Lamps, a camera and a sonar hang from a bar across the bow of an underwater vehicle, and a short arm at each end must hold that bar ahead of the frame. Measured forward from the back of an aluminium step that is 80 mm long, 40 mm wide, open at its top and flooded through a 10 mm hole in its front, the bar's centre is at 150 mm; the bar is 40 mm thick and 80 mm high, its underside is level with the step's top, and it ends against the arm's inner face, 710 mm from the vehicle's centre line, with foam beside the arm out to 708 mm. Bar and instruments weigh 12 kg, or 180 N an arm at 3 g; everything floods with sea water, and 12 arms are made a year.

The arm lies on the step and runs forward to the bar's front face: 150 + 20 = 170 mm. Box tube 40 wide and 80 high suits both neighbours. Its width matches the step, and its inner side gives the bar's whole end a face to be welded to.

The material is 6061-T6 with a 6 mm wall, sawn square. The bar's centre is 70 mm ahead of the step, so 180 N gives 12.6 N m. With a modulus of 24,300 mm³ the stress is under 1 MPa; the section follows from the joints, not the load.

The inner face clears the foam by 2 mm. Both ends stay open, so the tube floods and drains without drilled holes. Tumbling takes off the saw's burrs.

The part in FreeCAD (millimetres):

```python
"""Bow stub. x runs aft from the vehicle's middle, so the bow is at -x and the step's back at x = -795; y and z start at the tube's centre line, z up."""

import FreeCAD as App
import Part
from FreeCAD import Vector

GUARD = (40, 80, 6)
BOW_RAIL = (-875, -350)
LIGHT_BAR_X = -945

w, h, wall = GUARD
LIGHT_BAR_FACE = LIGHT_BAR_X - w / 2
length = BOW_RAIL[0] + h - LIGHT_BAR_FACE

tube = Part.makeBox(length, w, h, Vector(LIGHT_BAR_FACE, -w / 2, -h / 2))
bore = Part.makeBox(length + 2, w - 2 * wall, h - 2 * wall, Vector(LIGHT_BAR_FACE - 1, wall - w / 2, wall - h / 2))

result = tube.cut(bore)
Part.show(result)
```
